Three equal 200 W motors drive the last three axes of a robot arm, each by a toothed belt. One pulley should serve all of them, which makes 1,200 a year.

- Motor shaft: 11 mm, 16 mm long from the flange, with a flat 1 mm deep.
- Belts: HTD, 5 mm pitch, 7 or 8 mm wide.
- Driven wheels: 20 teeth at equal speed on two axes; 32 teeth at 1.6 times slower on the third. Each has a rim on the side nearer the motor.
- Room: on two axes the pulley turns in a 42 mm recess of a cover, whose floor lies 1.5 mm beyond the shaft's end. On all three, a 4 mm plate lies on the motor's flange, and the belt runs over it.
- Peak torque about 1.8 Nm, reversing, at up to 6,100 rpm.

Equal speed with a 20-tooth wheel fixes 20 teeth, and these also give 1.6 to the 32-tooth one. The belt pulls at most 1.8 Nm / 15.9 mm = 113 N.

Length is short: 16 mm of shaft, less 4 mm for the plate, and a cover just beyond it. A hub for set screws beside the teeth would take up part of that length. The two M3 screws therefore sit in groove floors, a quarter turn apart, which is exactly five grooves. One presses on the flat, the other on the round shaft. Both are 6 mm long and end below the floor.

The whole pulley is 11.5 mm long: 10.5 mm of teeth and a 1 mm rim. The rim goes to the shaft's outer end, opposite that of the driven wheel. At 36 mm in diameter it clears the recess by 3 mm all round.

It is turned from aluminium 7075-T6 and tapped, and the grooves are milled.

CAD program (build123d, mm):

```python
"""Small motor pulley. z = 0 is the rim's outer face, level with the shaft's end; z runs toward the motor."""

import math
from collections import namedtuple
from itertools import groupby
from build123d import *

STOCK = 3  # on cast faces that are machined
LEAD = 0.5  # lead-in chamfers
Motor = namedtuple("Motor", "side corner pcd screw pilot shaft shaft_length stator brake encoder cap")
BIG = Motor(100, 12, 115, 8, 95, 19, 32, 85, 38, 22, 50)  # 1.5 kW, axis 1
SMALL = Motor(60, 7, 70, 4, 50, 11, 16, 48, 26, 18, 34)  # 200 W, axes 4 to 6
INPUT_BEARING = (15, 35, 11)
BELT_PITCH = 5
GROOVE_DEPTH, GROOVE_R, GROOVE_TIP_R = 2.16, 1.65, 0.5  # HTD 5M pulley groove


def facing(normal, x_dir):
    return lambda x=0, y=0, z=0: Plane((x, y, z), x_dir, normal)


top = facing((0, 0, 1), (1, 0, 0))
rear = facing((1, 0, 0), (0, 1, 0))


def polar(r, angle, x=0, y=0):
    return x + r * math.cos(math.radians(angle)), y + r * math.sin(math.radians(angle))


def corners(w, h, x=0, y=0):
    return [(x + w / 2, y - h / 2), (x + w / 2, y + h / 2), (x - w / 2, y + h / 2), (x - w / 2, y - h / 2)]


def oblong(w, h, r, x=0, y=0):
    """The corner circles of a rounded rectangle."""
    return [(*p, r) for p in corners(w - 2 * r, h - 2 * r, x, y)]


def arcs(circles):
    """The arcs (x, y, radius, from, to) of a band drawn taut anticlockwise round circles."""
    leave = [math.degrees(math.atan2(v - y, u - x) - math.acos((r - s) / math.hypot(u - x, v - y)))
             for (x, y, r), (u, v, s) in zip(circles, circles[1:] + circles[:1])]
    return [(*c, leave[k - 1], leave[k - 1] + (leave[k] - leave[k - 1]) % 360) for k, c in enumerate(circles)]


def band(circles, cubic=False):
    """That band as a wire; with cubic corners for a smooth loft."""
    if len(circles) == 1:
        return Wire.make_circle(circles[0][2], top(*circles[0][:2]))
    bends = []
    for x, y, r, a, b in arcs(circles):
        start, end, arm = polar(r, a, x, y), polar(r, b, x, y), 4 / 3 * r * math.tan(math.radians(b - a) / 4)
        bends.append(Edge.make_bezier(start, polar(arm, a + 90, *start), polar(arm, b - 90, *end), end) if cubic
                     else Edge.make_three_point_arc(start, polar(r, (a + b) / 2, x, y), end))
    return Wire([e for p, q in zip(bends, bends[1:] + bends[:1]) for e in (p, Edge.make_line(p @ 1, q @ 0))])


def prism(plane, circles, height):
    return Solid.extrude(plane * Face(band(circles)), plane.z_dir * height)


def disc(d, x=0, y=0):
    return [(x, y, d / 2)]


POINT = 0.182
Flat = namedtuple("Flat", "name at width height over", defaults=[STOCK + 1])
Pocket = namedtuple("Pocket", "name at circles depth over cored", defaults=[0, False])
Bore = namedtuple("Bore", "name at d depth cored fit", defaults=[0, True])
Spigot = namedtuple("Spigot", "name at d outside over")
BackFace = namedtuple("BackFace", "name at d hole wall")  # the far side of a wall, reached through its hole
Tapped = namedtuple("Tapped", "name at points d depth through pitch", defaults=[False, None])
Teeth = namedtuple("Teeth", "name at count tip depth")  # grooves of a timing pulley, the first on x
Flanks = namedtuple("Flanks", "name at length gap depth")  # both inner faces of a fork, which run along x
PITCH = {3: 0.5, 4: 0.7, 5: 0.8, 6: 1, 8: 1.25, 10: 1.5, 12: 1.75}
BACK_STOCK = 5


def spun(plane, profile):
    """A solid of revolution about the plane's normal, from (radius, height) corners."""
    return plane * Solid.revolve(Face(Wire.make_polygon([(r, 0, z) for r, z in profile])), 360, Axis.Z)


def tap_sizes(f):
    """Pitch, tap drill, depth of the tap and depth of the drill's full diameter."""
    pitch = f.pitch or PITCH[f.d]
    return pitch, f.d - pitch, f.depth + 2.2 * pitch * f.through, f.depth + (3.9 if f.through else 2) * pitch


def groove_centres(tip):
    """The centres of a pulley groove's floor, and of the round that leads from it into the tooth tip on +y."""
    floor, corner = tip - GROOVE_DEPTH + GROOVE_R, tip - 0.95 * GROOVE_TIP_R
    x = (corner ** 2 + floor ** 2 - (GROOVE_R + GROOVE_TIP_R) ** 2) / (2 * floor)
    return Vector(floor, 0), Vector(x, math.sqrt(corner ** 2 - x ** 2))


def groove(tip):
    floor, corner = groove_centres(tip)
    inward, outward = (floor - corner).normalized(), corner.normalized()
    upper = [corner + v.normalized() * GROOVE_TIP_R for v in (outward, outward + inward, inward)]
    lower = [Vector(p.X, -p.Y) for p in upper[::-1]]
    bends = [Edge.make_three_point_arc(*points) for points in (upper, (upper[-1], (tip - GROOVE_DEPTH, 0), lower[0]), lower)]
    return Face(Wire([*bends, Edge.make_three_point_arc(lower[-1], (tip + 1, 0), upper[0])]))


def removed(f):
    """The solids that a feature takes away."""
    if isinstance(f, Flat):
        return [prism(f.at, oblong(f.width, f.height, 1), f.over)]
    if isinstance(f, Pocket):
        return [prism(f.at.offset(-f.depth), f.circles, f.depth + f.over)]
    if isinstance(f, Spigot):
        return [spun(f.at, [(f.d / 2, 0), (f.outside / 2, 0), (f.outside / 2, f.over), (f.d / 2 - LEAD, f.over), (f.d / 2, f.over - LEAD)])]
    if isinstance(f, BackFace):
        return [prism(f.at, disc(f.d), -BACK_STOCK)]
    if isinstance(f, Teeth):
        first = Solid.extrude(groove(f.tip), (0, 0, -f.depth))
        return [f.at * Rot(0, 0, 360 * k / f.count) * first for k in range(f.count)]
    if isinstance(f, Flanks):
        return [prism(f.at, oblong(f.length, f.gap, 10), -f.depth)]
    r = f.d / 2
    if isinstance(f, Bore):
        return [spun(f.at, [(0, 0), *([(r + LEAD, 0), (r, -LEAD)] if f.fit else [(r, 0)]), (r, -f.depth), (0, -f.depth)])]
    if isinstance(f, Tapped):
        _, drill, tapped, drilled = tap_sizes(f)
        profile = [(0, 0), (r, 0), (r, -tapped), (drill / 2, -tapped), (drill / 2, -drilled), (0, -drilled - POINT * drill)]
    elif not f.depth:
        profile = [(0, f.over), (f.seat / 2, f.over), (f.seat / 2, 0), (0, 0)]
    else:
        mouth = [(0, f.over), (f.seat / 2, f.over), (f.seat / 2, 0), (r, 0)] if f.seat else [(0, 0), (f.sink / 2, 0), (r, r - f.sink / 2)] if f.sink else [(0, 0), (r, 0)]
        tip = [(r - 0.1, -f.depth), (r - 0.1, -f.depth - 0.6), (0, -f.depth - 0.6 - POINT * (f.d - 0.2))] if f.ream else [(0, -f.depth - f.point * f.d)]
        profile = [*mouth, (r, -f.depth), *tip]
    return [spun(f.at.shift_origin(f.at.from_local_coords(p)), profile) for p in f.points]


def machine(features):
    """Takes the features away, one set-up at a time."""
    for _, side in groupby(features, lambda feature: feature.at.z_dir):
        add([solid for feature in side for solid in removed(feature)], mode=Mode.SUBTRACT, clean=False)


Turned = namedtuple("Turned", "outside inside cuts cone", defaults=[(), (), ()])  # cone: the step that enters a lip seal, and the length of its lead-in
CONE_SLOPE = 0.57  # under the 30 degrees of ISO 6194


def contour(piece, inside=False):
    """The (radius, z) corners of a row of steps, with every edge that stands out chamfered."""
    steps, way, z, points = piece.inside if inside else piece.outside, -1 if inside else 1, 0, []
    for k, (d, length) in enumerate(steps):
        for end, at, other in ((1, z, k - 1), (-1, z + length, k + 1)):
            fall = way * (d - steps[other][0]) / 2 if 0 <= other < len(steps) else 2
            rise = run = LEAD if min(fall, length) >= 2 else 0.3
            if piece.cone[:1] == (k,) and end == way == 1:
                rise, run = CONE_SLOPE * piece.cone[1], piece.cone[1]
            points += [(d / 2 - way * rise, at), (d / 2, at + end * run)][::end] if fall > 0 else [(d / 2, at)]
        z += length
    return points


def length_of(piece):
    return sum(length for _, length in piece.outside)


def radial(r, z, turn=0):
    return Plane(Rot(0, 0, turn) * rear(r, 0, z).location)


def set_screw_hole(z, outside, bore, d=4, turn=0):
    return Tapped("set screw", radial(outside / 2, z, turn), [(0, 0)], d, (outside - bore) / 2, True)


KEY = 6
KEY_TOP = 12.3
KEYWAYS = {BIG.shaft: (KEY, KEY_TOP), INPUT_BEARING[0]: (5, 9.8)}  # DIN 6885: width and top of the keyway, by bore
Pulley = namedtuple("Pulley", "teeth bore width screws hub nose recess", defaults=[(), (), ()])
PULLEY_RIM = 1
SMALL_PULLEY = Pulley(20, SMALL.shaft, 10.5, (3, 6, 6))


def tip_radius(pulley):
    return round(pulley.teeth * BELT_PITCH / math.tau - 0.57, 2)


def tooth_start(pulley):
    return sum(length for _, length in pulley.hub) + PULLEY_RIM


def screw_height(pulley):
    """Set screws lie in the hub of a keyed pulley, or else in the floors of two grooves, where they cut no tooth."""
    return pulley.hub[0][1] / 2 if pulley.bore in KEYWAYS else tooth_start(pulley) + pulley.width / 2


def pulley_blank(pulley):
    """One rim to a pulley; a belt's two pulleys face each other."""
    r = tip_radius(pulley)
    outside = [*pulley.hub, (round(2 * r + 5), PULLEY_RIM), (2 * r, pulley.width), *pulley.nose]
    bore = pulley.bore, sum(length for _, length in outside) - sum(length for _, length in pulley.recess)
    taps = [set_screw_hole(screw_height(pulley), pulley.hub[0][0] if pulley.bore in KEYWAYS else 2 * r, pulley.bore, pulley.screws[0], turn) for turn in (0, 90) if pulley.screws]
    return Turned(outside, [*pulley.recess, bore], [*taps, Teeth("HTD 5M grooves", top(z=tooth_start(pulley) + pulley.width), pulley.teeth, r, pulley.width)])


piece = pulley_blank(SMALL_PULLEY)

with BuildPart() as part:
    with BuildSketch(Plane.XZ):
        Polygon(*contour(piece), *(contour(piece, True)[::-1] or [(0, length_of(piece)), (0, 0)]), align=None)
    revolve()
    machine(piece.cuts)

result = part.part
```
